- Guides a turning, sliding steel sleeve nut at each clamping screw of a doorway gate, and takes the thrust of its hand wheel.
- Datum: the outer mouth of a steel socket tube, 19 mm outside, 1 mm wall, 25 mm long. Paint may narrow its bore by 0.07 mm a side.
- The nut's zinc-plated nose is 12 mm across, runs through on the socket's axis and has a second support in the post's wall, 25 mm behind the datum.
- The wheel's flat face turns against this part under up to 600 N.
- A push on the gate presses the nut sideways here with about 550 N.
- The wheel must turn easily by hand, without oil.
- 120,000 a year, fitted after painting.

Steel has to turn in it dry, so it is moulded in acetal, which slides well on zinc plate.

A 2.5 mm flange, as wide as the socket, covers the tube's edge and is the wheel's thrust face. About 100 mm² of it touches, so 600 N makes 6 MPa.

The 12 mm shank grips the socket with eight crush ribs, 0.15 mm a side over the bare bore. That squeeze also closes the wall, which is only about 2 mm thick. The bore is therefore moulded at 12.7 mm; it is estimated to close to about 12.4 mm, still free on the 12 mm nut. Moulded at the running size, it could seize.

The nut bears just behind the flange, as far as possible from the post's wall. Further in, the bore widens with its 0.5° draft.

CAD program (CadQuery, mm):

```python
"""Socket bush. The nut bears just behind the flange, where the ribs close the bore; further in it opens with its draft."""

import math

import cadquery as cq

SOCKET_D = 19
SOCKET_WALL = 1
FLANGE_T = 2.5
EDGE_R = 1
PLUG_L = 12
BUSH_BORE = 12.7  # as moulded; the press fit in the coated socket closes it to a running fit on the nut
RIBS, RIB_R, RIB_LAND, RIB_LEAD, LEAD_ANGLE = 8, 0.7, 2.8, 1.5, 14
GRIP, SHANK_GAP = 0.15, 0.15  # a side: ribs over the bare bore (its coat adds 0.07), shank under it
DRAFT = 1
BORE_DRAFT = 0.5


def drafted(length, angle):
    """The change in radius over a length at a draft angle."""
    return length * math.tan(math.radians(angle))


def turned(*points):
    """A solid turned about Z from (radius, z) points, closed along the axis."""
    profile = [(0, points[0][1]), *points, (0, points[-1][1])]
    return cq.Workplane("XZ").polyline(profile).close().revolve(360, (0, 0), (0, 1))


def round_plug(tube_d, tube_wall, head_t, length):
    """A head flush with the tube's outline, on a shank whose crush ribs grip the bore."""
    taper_l = length - RIB_LAND - RIB_LEAD
    lead_r = RIB_R - drafted(taper_l, BORE_DRAFT)
    rib = turned(
        (RIB_R, 0),
        (RIB_R, -RIB_LAND),
        (lead_r, -RIB_LAND - taper_l),
        (lead_r - drafted(RIB_LEAD, LEAD_ANGLE), -length),
    ).val()
    ribs = (
        cq.Workplane("XY")
        .polarArray(tube_d / 2 - tube_wall + GRIP - RIB_R, 0, 360, RIBS)
        .eachpoint(lambda loc: rib.moved(loc))
    )

    head = (
        turned((tube_d / 2, 0), (tube_d / 2 - drafted(head_t, DRAFT), head_t))
        .faces(">Z")
        .edges()
        .fillet(EDGE_R)
    )
    shank_r = tube_d / 2 - tube_wall - SHANK_GAP
    shank = turned((shank_r, 0), (shank_r - drafted(length, BORE_DRAFT), -length))
    return head.union(shank).union(ribs)


blank = round_plug(SOCKET_D, SOCKET_WALL, FLANGE_T, PLUG_L)
bore = turned(
    (BUSH_BORE / 2, FLANGE_T),
    (BUSH_BORE / 2, 0),
    (BUSH_BORE / 2 + drafted(PLUG_L, BORE_DRAFT), -PLUG_L),
)
bush = blank.cut(bore)

result = bush
```
